This piece closes a 28 litre welded petrol tank from above and on its outer side. Measure from the flat back plate's face, the tank's middle and its floor's underside. The floor and both sloping ends are one folded 3 mm aluminium sheet that reaches 397 mm out from the back plate. It is 240 mm long at the bottom and 530 mm at 195 mm up.

Two threaded bosses with 32 mm spigots enter from above, 70 mm out and 95 mm either side of the middle. A filler neck of 50 mm diameter enters 350 mm out and 100 mm aft. A stone guard leaves room to 470 mm out, and to 148 mm either side of the middle at the bottom, 219 mm at 100 mm up and 331 mm at the top, since its ends are arches that bulge toward the tank. The vehicle jolts and the fuel sloshes. 25 tanks a year.

Top and outer wall in one folded sheet put a bend, not a seam, along the tank's most exposed edge. It is 3 mm 5052 aluminium, the same as the sheet it is welded to, laser-cut with one bend of inner radius 5.

The top is 534 long and reaches 400 out, so the outer wall's inner face meets the floor sheet's edge at 397. The outer wall tapers with the sloping ends. Its edges stand 2 to 5 mm past them, and the top 2 mm at each end, which gives these seams a small step for a fillet weld that can be reached from outside. The boss holes are 32.3 and the filler hole 50.3, close enough to locate these fittings for welding.

CAD program (CadQuery, mm):

```python
"""Fuel tank top. The top and the outer wall. The back plate's face is x = 400, the tank's middle y = 0 with +y aft, and the floor's underside z = 845."""

import cadquery as cq

SKIN, SKIN_R = 3, 5  # the sheet's thickness, and its inner bend radius
PLATE = 5
TUB_X = 395
FUEL_X, FUEL_LOW, FUEL_TOP, FUEL_FLOOR, FUEL_HALF = (TUB_X + PLATE, 800), 845, 1045, 120, 265  # FUEL_FLOOR, FUEL_HALF: half its length below and above
FUEL_PORTS = [(470, 95), (470, -95)]
FILLER_AT = (750, 100)
FILLER_D = 50

BOSS_SPIGOT = 32

(inner, outer), half, fold = FUEL_X, FUEL_HALF + 2, FUEL_TOP - SKIN - SKIN_R - 2
low, bend = FUEL_LOW - 2, SKIN + SKIN_R
edge = [(half, FUEL_TOP), (half, fold), (FUEL_FLOOR + 2, low)]

# the folded sheet, seen along y
hood = (
    cq.Workplane("XZ")
    .moveTo(inner, FUEL_TOP)
    .lineTo(outer - bend, FUEL_TOP)
    .tangentArcPoint((outer, FUEL_TOP - bend), relative=False)
    .lineTo(outer, low)
    .lineTo(outer - SKIN, low)
    .lineTo(outer - SKIN, FUEL_TOP - bend)
    .tangentArcPoint((outer - bend, FUEL_TOP - SKIN), relative=False)
    .lineTo(inner, FUEL_TOP - SKIN)
    .close()
    .extrude(half, both=True)
)

# the outer wall narrows towards the floor
outline = (
    cq.Workplane("YZ", origin=(inner, 0, 0))
    .polyline(edge + [(-y, z) for y, z in edge[::-1]])
    .close()
    .extrude(outer - inner)
)
hood = hood.intersect(outline)

for points, diameter in ((FUEL_PORTS, BOSS_SPIGOT + 0.3), ([FILLER_AT], FILLER_D + 0.3)):
    hood = hood.cut(
        cq.Workplane("XY", origin=(0, 0, FUEL_TOP)).pushPoints(points).circle(diameter / 2).extrude(-SKIN)
    )

result = hood
```
